Floor and end wall of a guard that hangs round the lower half of a wheel's chain drive. 10 a year.

- Datum: wheel axle; distances are positive toward the drive.
- Sprocket and chain reach 66.7 mm from the axle. The chain's lower run rises 19.2 degrees toward the drive.
- Chain adjustment moves the axle up to 12 mm away from the drive.
- Two flat side sheets, 24.9 mm apart inside, close the guard left and right. This part joins them.
- Away from the drive the guard must reach a roof 173 mm above the axle, beside a rail whose top is at 176 mm.
- Toward the drive it meets a flat belly plate, which starts at 528 mm, 100 mm above the axle. The side sheet next to the wheel reaches over this plate, 3 mm above it, as far as 756 mm.
- Wash water gets in and must not stand. No load but its own weight and an occasional knock.

What decides the distance from the chain is the adjustment. With the outside 85 mm from the axle and 1.52 mm sheet, the inner face is at 83.5 mm. Take off 12 mm of travel and 66.7 mm of chain, and 4.8 mm stay free at the end wall.

A rolled curve would need rolls and fitting. Three folds do it instead: 45, 45 and 19 degrees. The last flat then runs parallel to the chain, about 17 mm below it when it is taut. The slack run sags, though: at 2% of the 873 mm between the shafts it hangs 17 mm and rubs on the guard. So the chain must be set to sag no more than 1%, or 9 mm, which leaves 8 mm.

The strip is 24.9 mm wide and stands between the side sheets, so it is welded along their edges and holds them apart. It rises to the rail's top at one end. At the other it stops at 524 mm, 4 mm before the belly plate and 8 mm below the level of its upper face, so the plate comes off while the guard stays. The guard drops only once the plate is off, because a side sheet reaches over it.

The lowest flat has a 30 x 8 mm drain slot. The material is 304, because grit and detergent collect here.

The model, in build123d:

```python
"""Rear trough band, drawn where it sits in the machine: x points toward the drive and z up. The wheel's axle is at x = -1221.6, z = 280."""

import math
from collections import namedtuple
from build123d import *

UP = Vector(0, 0, 1)


def sin(degrees):
    return math.sin(math.radians(degrees))


def cos(degrees):
    return math.cos(math.radians(degrees))


def tan(degrees):
    return math.tan(math.radians(degrees))


Section = namedtuple("Section", "w h wall", defaults=[0])
SKIN = 1.52
PLATE_10 = 9.53
RAIL_TUBE = Section(76.2, 38.1, 2)
RAIL_Y = 83
RAIL_BOTTOM = 380
RAIL_TOP = RAIL_BOTTOM + RAIL_TUBE.w
INSIDE = RAIL_Y - RAIL_TUBE.h / 2
WHEEL_D = 560
AXLE_Z = WHEEL_D / 2
CHAIN_PITCH = 12.7
SMALL_TEETH, LARGE_TEETH = 15, 30
LINKS = {"front": 96, "rear": 160}
REDUCER_FOOT = 72
TROUGH_R = 85
TROUGH_RIM = 8
TROUGH_BACK = INSIDE - 1
TROUGH_Y = {"front": 15, "rear": 35}  # the front guard leaves no room for a finger beside its wheel, the rear one 25
TROUGH_DRAIN, TROUGH_DRAIN_AT = (30, 8), -10  # slot in each guard's floor


def pitch_radius(teeth):
    return CHAIN_PITCH / 2 / sin(180 / teeth)


def chain_span(links):
    """Centre distance of a chain, and the angle of its runs to the line of centres."""
    span = links * CHAIN_PITCH / 2
    for _ in range(8):
        slant = math.degrees(math.asin((pitch_radius(SMALL_TEETH) - pitch_radius(LARGE_TEETH)) / span))
        span = (links - SMALL_TEETH * (0.5 + slant / 180) - LARGE_TEETH * (0.5 - slant / 180)) * CHAIN_PITCH / 2 / cos(slant)
    return span, slant


DRIVE_Z = RAIL_TOP + PLATE_10 + REDUCER_FOOT
REACH = {end: math.sqrt(chain_span(links)[0] ** 2 - (DRIVE_Z - AXLE_Z) ** 2) for end, links in LINKS.items()}
DRIVE_X = -REACH["front"]
AXLE_X = {"front": 0, "rear": DRIVE_X - REACH["rear"]}
FOLD_R = 2


def outline(*corners):
    """Adds a polygon to the sketch; a third number rounds that corner."""
    with BuildSketch(mode=Mode.PRIVATE) as shape:
        with BuildLine():
            Polyline(*[c[:2] for c in corners], close=True)
        make_face()
        for x, y, radius in (c for c in corners if len(c) == 3):
            fillet(shape.vertices().sort_by_distance((x, y, 0))[0], radius)
    face = shape.sketch.face()
    add(face if face.normal_at().Z > 0 else -face)


def beside(line, gap):
    """The polyline that runs at a distance to the right of another."""
    points = [Vector(*p) for p in line]
    normals = [(b - a).normalized().cross(UP) for a, b in zip(points, points[1:])]
    return [tuple(p + (m + n) * (gap / (1 + m.dot(n))))[:2] for p, m, n in zip(points, normals[:1] + normals, normals + normals[-1:])]


def folded(line, thick, radius):
    """Adds the section of a folded sheet to the sketch. The metal lies to the right of the line; radius is the inside one."""
    points = [Vector(*p) for p in line]
    right = [(b - a).cross(c - b).Z < 0 for a, b, c in zip(points, points[1:], points[2:])]
    other = beside(line, thick)
    near = [line[0], *((*p, radius + thick * r) for p, r in zip(line[1:], right)), line[-1]]
    far = [other[0], *((*p, radius + thick * (not r)) for p, r in zip(other[1:], right)), other[-1]]
    outline(*near, *far[::-1])


def toward_drive(end, distance):
    """The x that lies so far from a wheel's axle toward the drive."""
    return AXLE_X[end] + distance * math.copysign(1, DRIVE_X - AXLE_X[end])


def trough_line(end, first, last):
    """The outside of a chain guard seen from the side: from the height first down behind the sprocket, and along the lower run up to the height last."""
    rise = math.degrees(math.atan2(DRIVE_Z - AXLE_Z, REACH[end])) - chain_span(LINKS[end])[1]
    facet, knee, floor = TROUGH_R * tan(22.5), TROUGH_R * tan(rise / 2), AXLE_Z - TROUGH_R
    corners = [(-TROUGH_R, first), (-TROUGH_R, AXLE_Z - facet), (-facet, floor), (knee, floor), (knee + (last - floor) / tan(rise), last)]
    return [(toward_drive(end, distance), z) for distance, z in corners]


end = "rear"

line, start, stop = trough_line(end, RAIL_TOP, RAIL_BOTTOM - TROUGH_RIM), TROUGH_Y[end] + SKIN, TROUGH_BACK - SKIN
with BuildPart() as band:
    with BuildSketch(Plane.XZ.offset(-start)):
        folded(line if end == "front" else line[::-1], SKIN, FOLD_R)
    extrude(amount=start - stop)
    with BuildSketch(Plane((toward_drive(end, TROUGH_DRAIN_AT), (start + stop) / 2, AXLE_Z - TROUGH_R))):
        SlotOverall(*TROUGH_DRAIN)
    extrude(amount=SKIN, mode=Mode.SUBTRACT)

result = band.part
```
